Under each rotor of a spraying drone sits its motor controller. Its box also carries the motor.

Datum: the rotor shaft's line on the mounting pad below; x outward along the arm.

- The pad is 42 mm wide and has M4 threads, 8 mm deep, at (-38, ±16.5) and (35, ±16.5).
- Leads rise through an 18 mm hole at (24, 0).
- A 2 mm lid closes the top. The motor's foot stands on the lid. M4 × 30 cap screws come up from below at (-30, ±27.5) and (26, ±27.5) and must reach 5 mm into the foot.
- The controller, 76 × 44 × 18 mm, hangs from the lid between x = -73 and 3. Its plugs face outward and need 35 mm of wiring room.
- Peak lift is 294 N and peak torque 14 N m.
- Spray and rain outside.
- 600 a year.

Motor loads should pass straight down to the floor, not through thin walls. Four 9 mm posts rise inside the box from floor to lid, and the long screws clamp foot, lid and post together.

The screw heads sit in 3 mm deep rebates along both lower edges, which start 23.5 mm from the centre line and so clear the 42 mm pad. From there a 30 mm screw passes 23 mm of post and 2 mm of lid, and enters the foot by 5 mm.

The box is 124 × 64 × 26 mm, with 2.5 mm walls and a 5 mm floor, of which 2 mm remain over the rebates. The posts stand there, outside the pad, so the motor's load crosses this ledge. At peak lift each outer post pulls with 294 × 30 / 56 / 2 = 79 N, 4 mm from the rebate's edge, which makes 315 N mm. A strip only as wide as the post has 9 × 2² / 6 = 6 mm³ and sees 53 MPa; 6061-T6 endures about 95 MPa in fatigue, so the ledge holds. The posts leave 46 mm between them for the 44 mm controller, which hangs 3 mm above the floor and clears the 2.2 mm button heads there. Beyond it 40 mm remain for wiring.

It is milled from 6061 plate in two set-ups. A die-casting tool would not pay at 600 a year. Inner corners are 4.5 mm or more, for an 8 mm cutter.

The model, in CadQuery:

```python
"""Controller housing."""

import math

import cadquery as cq

CLEAR = {3: 3.4, 4: 4.5, 5: 5.5, 6: 6.6, 8: 9}
PAD_SCREWS = [(x, y) for x in (-38, 35) for y in (-16.5, 16.5)]
FEED_X, FEED_D = 24, 18  # the leads rise here into the wiring bay beside the controller
CASE_FROM, CASE_TO, CASE_W, CASE_H, CASE_R, CASE_WALL, CASE_FLOOR, CASE_REBATE = -78, 46, 64, 26, 10, 2.5, 5, (8.5, 3)
BOSS_X, BOSS_Y, BOSS_R = (-30, 26), 27.5, 4.5
MOTOR_SCREWS = [(x, y) for x in BOSS_X for y in (-BOSS_Y, BOSS_Y)]

case = (
    cq.Workplane("XY")
    .center((CASE_FROM + CASE_TO) / 2, 0)
    .rect(CASE_TO - CASE_FROM, CASE_W)
    .extrude(CASE_H)
    .edges("|Z")
    .fillet(CASE_R)
)

# half of the room's outline, with each boss blended into the wall by its own radius
wall_y = CASE_W / 2 - CASE_WALL
corner = CASE_R - CASE_WALL
blend_y = wall_y - BOSS_R
reach = math.sqrt((2 * BOSS_R) ** 2 - (BOSS_Y - blend_y) ** 2)
drop = wall_y - (BOSS_Y + blend_y) / 2

room = (
    cq.Workplane("XY")
    .workplane(offset=CASE_FLOOR)
    .moveTo(CASE_FROM + CASE_WALL, 0)
    .lineTo(CASE_FROM + CASE_WALL, wall_y - corner)
    .tangentArcPoint((corner, corner))
)
for x in BOSS_X:
    room = (
        room.lineTo(x - reach, wall_y)
        .tangentArcPoint((reach / 2, -drop))
        .tangentArcPoint((reach, 0))
        .tangentArcPoint((reach / 2, drop))
    )
room = (
    room.lineTo(CASE_TO - CASE_WALL - corner, wall_y)
    .tangentArcPoint((corner, -corner))
    .lineTo(CASE_TO - CASE_WALL, 0)
    .mirrorX()
    .extrude(CASE_H)
)
case = case.cut(room)

# the motor screws' heads lie in these
rebates = (
    cq.Workplane("XY")
    .pushPoints([(0, -CASE_W / 2), (0, CASE_W / 2)])
    .rect(-3 * CASE_FROM, 2 * CASE_REBATE[0])
    .extrude(CASE_REBATE[1])
)
case = case.cut(rebates)

screw_holes = cq.Workplane("XY").pushPoints(MOTOR_SCREWS + PAD_SCREWS).circle(CLEAR[4] / 2).extrude(CASE_H)
feed_hole = cq.Workplane("XY").center(FEED_X, 0).circle(FEED_D / 2).extrude(CASE_H)

result = case.cut(screw_holes).cut(feed_hole)
```
